This is the last link of a gripper's finger, which carries the fingertip. Origin: its inner pivot, x away from the object, y toward the tip; millimetres.

The inner pivot and a second one at (17.9, −6.4) each have a 5 mm pin in two bushes, 6 across and 4 long. Both pins sit in forks 13.3 wide, whose webs lie 11 and 9.5 from the pins. When an object curls the finger, the second fork turns toward the inner pivot until its web meets this link, which ends the curl. A torsion spring, 7.4 across and 4.7 wide, sits on the second pin between the bushes; its 9 mm leg points toward −x, 3.35 above that pin, and pushes up.

The fingertip is a plate 4.5 thick whose back lies at x −0.7, from y 6.4 upward. It has M3 threads at y 13.4 and 29.4 and a 2 mm dowel at y 21.4; screws come from behind.

The grip pushes 235 N toward +x at y 29.4, and loads the pivots with about 490 and 560 N. Dusty air; 4,000 a year.

Two pivots and a flat face must stand true to each other, so I mill the link in one piece from 6061, 13 mm thick to run in both forks with 0.15 mm a side.

Behind the fingertip rises a blade 6.5 mm thick. Screw heads are sunk 4 mm into its back, which leaves 2.5 mm under them, so an M3×6 enters the plate by 3.5 mm. The weakest section is at the lower screw: 235 N × 16 mm / 53 mm³ = 71 MPa, well within 6061 even without help from the plate. The dowel between the screws takes the sideways load.

The ends reach about 6 mm past the pivots' axes and stay clear of the forks' webs. Only at full curl does the link's lower edge meet the second fork's web, and stops the finger there. At the second pivot a 5 mm slot makes room for the spring and leaves two cheeks of 4 mm, just the length of a bush. The slot's upper wall takes the spring's leg.

The model, in build123d:

```python
"""Distal phalanx, drawn from the gripper's origin: the brief's origin, this link's inner pivot, is TIP_PIVOT at (49.72, 104.64), not INNER_PIVOT. Z = 0 is the middle of the thickness."""

from math import atan2, cos, degrees, radians, sin
from build123d import *

CLEAR = {2: 2.4, 2.5: 2.9, 3: 3.4, 4: 4.5, 5: 5.5, 6: 6.6, 8: 8.5}
COUNTERBORE = {2.5: 5, 3: 6, 4: 8, 5: 9, 6: 11}
INNER_PIVOT = (12.7, 61.3)
CRANK_PIVOT = (30.6, 54.9)
PHALANX = 57
OPEN_ANGLE = 49.5
TIP_PIVOT = (INNER_PIVOT[0] + PHALANX * cos(radians(OPEN_ANGLE)), INNER_PIVOT[1] + PHALANX * sin(radians(OPEN_ANGLE)))
HEEL = (TIP_PIVOT[0] + CRANK_PIVOT[0] - INNER_PIVOT[0], TIP_PIVOT[1] + CRANK_PIVOT[1] - INNER_PIVOT[1])
BAR_W = 12
EYE_R = 5.5
DISTAL_T = 13
BUSH_D = 6
OPENING = 85
TIP_TOP = 149
TIP_LENGTH = 38
TIP_T = 4.5
PAD_T = 2
BLADE_X, BLADE_T, BLADE_TOP, TIP_SCREWS, TIP_DOWEL_D = OPENING / 2 + PAD_T + TIP_T, 6.5, 142, (118, 134), 2
SPRING_WIRE = 0.7
SPRING_R = 3.35
SPRING_LEGS = (9, 15)
SPRING_SLOT = 5
SPRING_SEAT = SPRING_R + SPRING_WIRE / 2
TIP_GRIP = 2.5
FORK_CORNER = 2.2
DOWN = (Align.CENTER, Align.CENTER, Align.MAX)


def polar(radius, angle, centre=(0, 0)):
    return centre[0] + radius * cos(radians(angle)), centre[1] + radius * sin(radians(angle))


def rounded_outline(*corners):
    """A flat outline from corners (x, y, radius)."""
    with BuildSketch() as outline:
        Polygon(*[c[:2] for c in corners], align=None)
        for x, y, radius in corners:
            if radius:
                fillet(outline.vertices().sort_by_distance((x, y, 0))[0], radius)
    return outline.sketch


def hole(d, depth):
    Cylinder(d / 2, depth, align=DOWN, mode=Mode.SUBTRACT)


def distal_outline():
    (x, z), (heel_x, heel_z), back, ledge = TIP_PIVOT, HEEL, BLADE_X + BLADE_T, TIP_TOP - TIP_LENGTH - FORK_CORNER
    along = degrees(atan2(heel_z - z, heel_x - x))
    end = polar(EYE_R, along, HEEL)
    return rounded_outline((x - EYE_R, z - 3.9, 4), (*polar(EYE_R, along - 90, end), 5.4), (*polar(EYE_R, along + 90, end), 5.4), (back, z + 3.8, 6), (back, BLADE_TOP - 5, 0),
                           (back - 2, BLADE_TOP, 0), (BLADE_X, BLADE_TOP, 0), (BLADE_X, ledge, FORK_CORNER), (x - EYE_R, ledge, 2.4))


with BuildPart() as part:
    extrude(distal_outline(), DISTAL_T / 2, both=True)
    with Locations(TIP_PIVOT, HEEL):
        Cylinder(BUSH_D / 2, DISTAL_T, mode=Mode.SUBTRACT)
    with BuildSketch(Plane.XZ.offset(-HEEL[1] - SPRING_SEAT)):  # room for the spring
        SlotCenterPoint((HEEL[0], 0), (HEEL[0] - SPRING_LEGS[0], 0), SPRING_SLOT)
    extrude(amount=BAR_W, mode=Mode.SUBTRACT)
    with Locations(*[Pos(BLADE_X + BLADE_T, z, 0) * Rot(0, 90, 0) for z in TIP_SCREWS]):
        hole(CLEAR[3], BLADE_T)
        Cylinder(COUNTERBORE[3] / 2, 2 * (BLADE_T - TIP_GRIP), mode=Mode.SUBTRACT)
    with Locations(Pos(BLADE_X + BLADE_T, sum(TIP_SCREWS) / 2, 0) * Rot(0, 90, 0)):
        hole(TIP_DOWEL_D, BLADE_T)

result = part.part
```
